The mouth of a telescopic boom's outer section needs strengthening where the sliding section bears on it. This part serves the left half. Datum: boom pivot; x forward, y left, z up, in mm.

- Boom wall: 6 mm structural steel, ending at x = 1440. Its outer face runs through (y, z) = (0, 148), (88, 148), (88, -11), (56, -43), (0, -43), with 20 mm outer bend radii.
- A matching half meets this one at y = 0.
- Inside, an 80 x 22 mm pad centred at x = 1398 bears on the chamfer with up to 65 kN. A second pad bears in the top corner.
- M6 x 18 pad screws enter from outside: on the side at x = 1398, z = 99.5, 73.5 and 47.5; on the chamfer's middle line at x = 1398 and 1424. They pass the wall and a 1 mm shim, then need 5 mm of thread.
- A carriage passes above at z = 158.
- 100 a year.

The pad presses 65 kN outward on a flat 6 mm wall near its free end. A wrap of the same S355 doubles the steel there to 12 mm, and closes into a ring when welded to its other half at y = 0.

It is laser-cut from 6 mm plate and folded three times: 90, 45 and 45 degrees. The inner radius is 20 mm, equal to the boom's outer bends, so the wrap lies against the wall all round.

At 6 mm the wrap's top stays 4 mm under the carriage. The thickness also suits the screws: 6 + 6 + 1 mm of grip leaves exactly 5 mm of an M6 x 18 for the thread. The length is 116 mm, from the mouth back to x = 1324. The pad ends at 1358, so 34 mm of doubled wall lies behind it.

Five 6.6 mm holes are drilled together with the boom section, which makes them line up through both plates.

The model, in build123d:

```python
"""Outer left collar."""

import math
from build123d import *

OUTER = (88, -43, 148, 32, 6, 14, 45, 1440)
MIDDLE = (73.5, -28.5, 133.5, 28, 6, 14, 50, 1500)
INNER = (59, -14, 119, 24, 6, 14, 105, 1610)
NESTED = {OUTER: MIDDLE, MIDDLE: INNER}
COLLAR_L, COLLAR_T = {OUTER: 116, MIDDLE: 56}, 6
PAD_SET = 42
MOUTH_HOLE = 6.6
CORNER_SCREWS = (34, 60, 86)
MOUTH_SCREWS = (0, 26)
CUT = Mode.SUBTRACT
SIDE = Plane.XZ


def disc(d, *centres):
    with BuildSketch() as s:
        with Locations(*(centres or [(0, 0)])):
            Circle(d / 2)
    return s.sketch


def window(plane, sketch, depth=3000):
    """Cuts the sketch to that depth on both sides of its plane."""
    extrude(plane * sketch, depth, both=True, mode=CUT)


def holes(plane, d, centres, depth=3000):
    window(plane, disc(d, *centres), depth)


def shared_edge(one, other):
    """The stretch of border that two facets have in common: its ends in the first one's direction, or None."""
    for a, b in zip(one, one[1:] + one[:1]):
        way = (b - a).normalized()
        for p, q in zip(other, other[1:] + other[:1]):
            if max((v - a).cross(way).length for v in (p, q)) < 1e-4:
                low, high = sorted((v - a).dot(way) for v in (p, q))
                low, high = max(low, 0), min(high, (b - a).length)
                if high - low > 1:
                    return a + way * low, a + way * high


def fold(t, r, metal_side, *facets):
    """Folded sheet from the sharp-cornered facets of one of its faces. The metal lies toward metal_side of the first facet.
    Each later facet is bent, with inner radius r, from the earlier one with which it shares the longest edge; other shared edges are open seams."""
    facets = [[Vector(p) for p in f] for f in facets]

    def normal(f):
        return sum((a.cross(b) for a, b in zip(f, f[1:] + f[:1])), Vector()).normalized()

    def trim(k, a, b, depth, relief):
        way = (b - a).normalized()
        inward, ends = normal(facets[k]).cross(way), []
        for end, out in ((a, -way), (b, way)):
            runs_on = Face(Wire.make_polygon(facets[k])).is_inside(end + out * 0.5 + inward * 0.001, 1e-5)
            ends.append(end + out * (t if runs_on else 8 * depth))
            if runs_on and relief:
                notch = [end - inward, end + out * t - inward, end + out * t + inward * (depth + t), end + inward * (depth + t)]
                flats[k] = flats[k].cut(Face(Wire.make_polygon(notch))).face()
        strip = [ends[0] - inward * 0.01, ends[1] - inward * 0.01, ends[1] + inward * depth, ends[0] + inward * depth]
        flats[k] = flats[k].cut(Face(Wire.make_polygon(strip))).face()

    if normal(facets[0]).dot(Vector(metal_side)) < 0:
        facets[0].reverse()
    bends, seams = [], []
    for k in range(1, len(facets)):
        edges = sorted(((j, *e) for j in range(k) if (e := shared_edge(facets[j], facets[k]))), key=lambda e: -(e[2] - e[1]).length)
        j, a, b = edges[0]
        p, q = shared_edge(facets[k], facets[j])
        if (q - p).dot(b - a) > 0:
            facets[k].reverse()
        bends.append((j, k, a, b))
        seams += [(i, k, p, q) for i, p, q in edges[1:]]
    flats, arcs = [Face(Wire.make_polygon(f)) for f in facets], []
    for j, k, a, b in bends:
        angle = normal(facets[j]).get_signed_angle(normal(facets[k]), (b - a).normalized())
        setback = (r if angle > 0 else r + t) * math.tan(math.radians(abs(angle)) / 2)
        trim(j, a, b, setback, True)
        trim(k, b, a, setback, True)
        arcs.append((angle, setback))
    for j, k, a, b in seams:
        trim(j, a, b, 0.3, False)
        trim(k, b, a, 0.3, False)
    solids = [Solid.extrude(flat, normal(f) * t) for f, flat in zip(facets, flats)]
    for (j, k, a, b), (angle, setback) in zip(bends, arcs):
        way, up = (b - a).normalized(), normal(facets[j])
        starts = [a + up.cross(way) * setback, a - normal(facets[k]).cross(way) * setback]
        spans = [[(Vector(v) - p).dot(way) for v in flats[i].vertices() if (Vector(v) - p).cross(way).length < 1e-4] for i, p in zip((j, k), starts)]
        low, high = max(min(s) for s in spans), min(max(s) for s in spans)
        p, q = starts[0] + way * low, starts[0] + way * high
        axis = Axis(p - up * r, way) if angle > 0 else Axis(p + up * (r + t), -way)
        solids.append(Solid.revolve(Face(Wire.make_polygon([p, q, q + up * t, p + up * t])), abs(angle), axis))
    add(solids[0].fuse(*solids[1:], tol=1e-4).clean())


def run_x(profile, x0, x1):
    """Facets of a profile (y, z) that runs along x."""
    return [[(x0, *a), (x1, *a), (x1, *b), (x0, *b)] for a, b in zip(profile, profile[1:])]


def handed(facets, hand):
    return [[(x, hand * y, z) for x, y, z in f] for f in facets]


def facing(at, way, x_dir=None):
    """A place whose z points that way."""
    return Plane(at, x_dir=x_dir, z_dir=way).location


def section_corners(section, half_gap=0):
    y, low, top, chamfer = section[:4]
    return [(half_gap, top), (y, top), (y, low + chamfer), (y - chamfer, low), (half_gap, low)]


def chamfer_seats(section, x):
    """The middles of both chamfers, z outward."""
    y, low, _, chamfer = section[:4]
    return [facing((x, hand * (y - chamfer / 2), low + chamfer / 2), (0, hand, -1), (1, 0, 0)) for hand in (-1, 1)]


def pad_holes(section, slider, x, along, d):
    """Through that section's sides and chamfers, for the pads at x that guide the slider."""
    holes(SIDE, d, [(x, slider[2] - down) for down in CORNER_SCREWS])
    for seat in chamfer_seats(section, x):
        holes(Plane(seat), d, [(u, 0) for u in along], 8)


def mouth_holes(section):
    pad_holes(section, NESTED[section], section[7] - PAD_SET, MOUTH_SCREWS, MOUTH_HOLE)


section = OUTER
hand = 1

mouth = section[7]
facets = run_x(section_corners(section), mouth - COLLAR_L[section], mouth)
with BuildPart() as p:
    fold(COLLAR_T, section[4] + section[5], (0, hand, 0), *handed([facets[1], facets[0], *facets[2:]], hand))
    mouth_holes(section)

result = p.part
```
